A syringe sits in a round sleeve, and the sleeve in an open fork. Close the fork's mouth so that the sleeve cannot slip, yet a user can free it by hand without losing a part.

Datum: the sleeve's axis, at mid-height of the fork. The sleeve is 21.96 across, and its front stands 0.48 proud of the fork's ends. Two M3 thumb screws, heads 12 across, thread into those ends, 16.5 to each side. Fingers tighten them to about 0.1 N m. Hands work through a window 47 wide. Above the fork the sleeve widens to 26; the screws can be eased by 4 without falling out.

If the needle snags, the lift pulls with up to 47 N along the sleeve. One is fitted per instrument: 1,000 a year, indoors, handled at every syringe change.

The bar should stay on the fork while the user frees the sleeve. So it has a 3.2 mm hole for one screw and a 3.6 mm slot, open at the bottom, that hooks over the other. Eased by a little over 2 mm, it clears the wider part of the sleeve, swings up and stays on its screw. The given heads, 12 mm across, leave 33 - 12 = 21 mm between them, 0.96 mm too little for the 21.96 mm sleeve: one screw must come out, and a loose screw can be lost. With these heads the brief is missed, so the screws must change before the bar is made. The fork's designer is asked for the same screws with knurled heads 10 mm across, which leave 33 - 10 = 23 mm: with the bar pushed a little past upright, the sleeve then comes out between two screws that are only eased.

Each screw pulls about 0.1/(0.2 x 0.003) = 167 N. Together they press the sleeve into the fork with 333 N, and friction of 0.15 on both sides holds 100 N against the 47 N asked. If the same fingers give the smaller heads only 10/12 of the torque, 83 N remain.

The bar is 43 x 10 x 3 mm. Loaded in the middle of a 33 mm span, it sees 333 x 33/4/15 = 183 MPa. Stainless steel 304 takes that with little to spare, so pliers on the screws would bend it.

It is laser-cut flat, with 2.5 mm corners, and tumbled, because fingers meet every edge. The 43 mm length passes the window.

The model, in build123d:

```python
"""Holder bar. It swings on one thumb screw and hooks over the other

The sleeve's axis stands at x = 145, y = 0, and the fork's mid-height is z = 130. The fork opens toward +x, and z is up.
"""

from build123d import *

X, Y, Z = Vector(1, 0, 0), Vector(0, 1, 0), Vector(0, 0, 1)
ADD = Mode.ADD
CUT = Mode.SUBTRACT


def at(point, way=Z):
    """A place whose z axis points along way: out of the work, for a screw."""
    way = Vector(way)
    return Location(Plane(origin=point, x_dir=Y if abs(way.X) > 0.5 else X, z_dir=way))


def spots(way, points):
    return [at(p, way) for p in points]


REACH = 145
HOLDER_Z = (116, 144)
HOLDER_MID, WAIST_R, HOLDER_BAR = sum(HOLDER_Z) / 2, 10.98, dict(t=3, w=10, v=16.5)
SIDES = (-1, 1)
bar_screws = spots(X, [(REACH + WAIST_R + HOLDER_BAR["t"], s * HOLDER_BAR["v"], HOLDER_MID) for s in SIDES])


def rods(places, d, z0, z1, mode=ADD):
    """A cylinder along each place's z."""
    with Locations(*[p * Pos(0, 0, (z0 + z1) / 2) for p in places]):
        Cylinder(d / 2, abs(z1 - z0), mode=mode)


def holes(places, d, depth=8, start=-1):
    """Through holes under each place, from start to depth."""
    rods(places, d, -start, -depth, CUT)


def outline(points, inset=0.0):
    """A sketch from corners (x, y) or (x, y, radius); ("arc", x, y) lies on an arc between its neighbours."""
    points = list(points)
    points = points[1:] + points[:1] if points[0][0] == "arc" else points
    with BuildSketch() as sketch:
        with BuildLine():
            for a, b, c in zip(points, points[1:] + points[:1], points[2:] + points[:2]):
                if b[0] == "arc":
                    ThreePointArc(a[:2], b[1:], c[:2])
                elif a[0] != "arc":
                    Line(a[:2], b[:2])
        make_face()
        for x, y, r in (p for p in points if len(p) == 3 and p[0] != "arc"):
            fillet(sketch.vertices().sort_by_distance((x, y, 0))[0], r)
        if inset:
            offset(amount=-inset, kind=Kind.INTERSECTION, mode=Mode.REPLACE)
    face = sketch.sketch.faces()[0]
    return face if face.normal_at().Z > 0 else -face


def rectangle(x0, x1, y0, y1, r=0):
    return [(x, y, r) if r else (x, y) for x, y in ((x0, y0), (x1, y0), (x1, y1), (x0, y1))]


def prism(plane, points, a, b, mode=ADD, inset=0.0):
    """An outline on a plane, extruded from a to b along the plane's normal."""
    extrude(plane.offset(a) * outline(points, inset), b - a, dir=plane.z_dir, mode=mode)


def pads(plane, shapes, a, b, mode=ADD, more=0.0, pull=None):
    """Rounded rectangles (x, y, width, height, radius) on a plane, extruded from a to b; with a mould's pull, as far each way along it."""
    with BuildSketch(plane.offset(a)) as sketch:
        for w, h, r in dict.fromkeys(s[2:] for s in shapes):
            with Locations(*[s[:2] for s in shapes if s[2:] == (w, h, r)]):
                if w == h == 2 * r:
                    Circle(r + more)
                elif 2 * r == min(w, h):
                    SlotOverall(max(w, h) + 2 * more, 2 * (r + more), rotation=90 * (h > w))
                elif r:
                    RectangleRounded(w + 2 * more, h + 2 * more, r + more)
                else:
                    Rectangle(w + 2 * more, h + 2 * more)
    extrude(sketch.sketch, b - a, dir=pull or plane.z_dir, both=bool(pull), mode=mode)


SIDE = Plane.YZ

t, w, v = HOLDER_BAR.values()
u = REACH + WAIST_R
with BuildPart() as bar:
    prism(SIDE, rectangle(-v - w / 2, v + w / 2, HOLDER_MID - w / 2, HOLDER_MID + w / 2, 2.5), u, u + t)
    holes(bar_screws[1:], 3.2, t + 1)
    pads(SIDE, [(-v, HOLDER_MID - w / 2, 3.6, w + 3.6, 1.8)], u - 1, u + t + 1, CUT)

result = bar.part
```
